Between a grinding robot's foot and the 30 mm deck of its travelling carriage lies a mounting piece, 60 a year, that gives the robot a flat, located base. From its centre, the robot needs M16 threads 100 mm to each side both ways and 12 mm dowel holes 80 mm before and behind; the deck, whose top is otherwise left as rolled, has a milled seat 278 mm square and 2 mm deep, with 16 mm corner radii and a 90 mm round opening in its middle. The robot and its load weigh 9.81 kN and may hang 500 mm to the side, and a run into the track's buffers adds up to 28 kN along the track.

A rolled deck isn't flat enough for a robot, and milling its whole face would be slow. A small pad carries the accurate faces and threads instead.

It is cut from 25 mm S355 and faced on both sides to 20 mm. At 270 mm square it has 4 mm of room along each side of the seat, and its 6 mm corner radii leave 1.5 mm in the seat's corners. It keeps the deck's 90 mm opening.

The side moment is 4.9 kN m. Over the 200 mm between bolt rows, each M16 on the lifted side pulls with about 12 kN. The full 20 mm is threaded, 1.25 times the bolt's diameter.

Eight M10 screws hold the pad near its edges, where their lever is longest. Their heads sit in 11 mm deep counterbores, below the robot's foot. Two 10 mm dowels take the place from the deck, which is reamed through the pad. Whether they and the screws hold a buffer stop's 28 kN is to be tested. Zinc plating protects it.

CAD program (build123d, mm):

```python
"""Robot pad."""

from build123d import *

UNDER = (Align.CENTER, Align.CENTER, Align.MAX)
SIDES = (-1, 1)
CLEAR = {4: 4.5, 5: 5.5, 6: 6.6, 8: 9, 10: 11, 12: 13.5, 16: 17.5}
COUNTERBORE = {8: (15, 9), 10: (18, 11), 12: (20, 13)}  # diameter, depth
LEAD_IN = 0.5
PAD_W = 270
PAD_T = 20
PAD_R = 6
PAD_HOLE = 90
PAD_SCREWS = [p for s in SIDES for e in SIDES for p in ((s * 115, e * 45), (e * 45, s * 115))]
PAD_PINS = [(s * 115, 0) for s in SIDES]
PAD_PIN_D = 10
ROBOT_BOLTS, ROBOT_PINS, ROBOT_PIN_D = [(s * 100, e * 100) for s in SIDES for e in SIDES], [(0, s * 80) for s in SIDES], 12  # M16


def level(points, z):
    return [(x, y, z) for x, y in points]


def lead_in(d):
    """The chamfer at the mouth of a bore."""
    Cone(d / 2, d / 2 + LEAD_IN, LEAD_IN, align=UNDER, mode=Mode.SUBTRACT)


with BuildPart() as pad:
    with BuildSketch():
        RectangleRounded(PAD_W, PAD_W, PAD_R)
        Circle(PAD_HOLE / 2, mode=Mode.SUBTRACT)
    extrude(amount=PAD_T)
    with Locations(*level(PAD_SCREWS, PAD_T)):
        CounterBoreHole(CLEAR[10] / 2, COUNTERBORE[10][0] / 2, COUNTERBORE[10][1])
    with Locations(*ROBOT_BOLTS):
        Hole(16 / 2)
    for d, points in ((PAD_PIN_D, PAD_PINS), (ROBOT_PIN_D, ROBOT_PINS)):
        with Locations(*level(points, PAD_T)):
            Hole(d / 2)
            lead_in(d)

result = pad.part
```
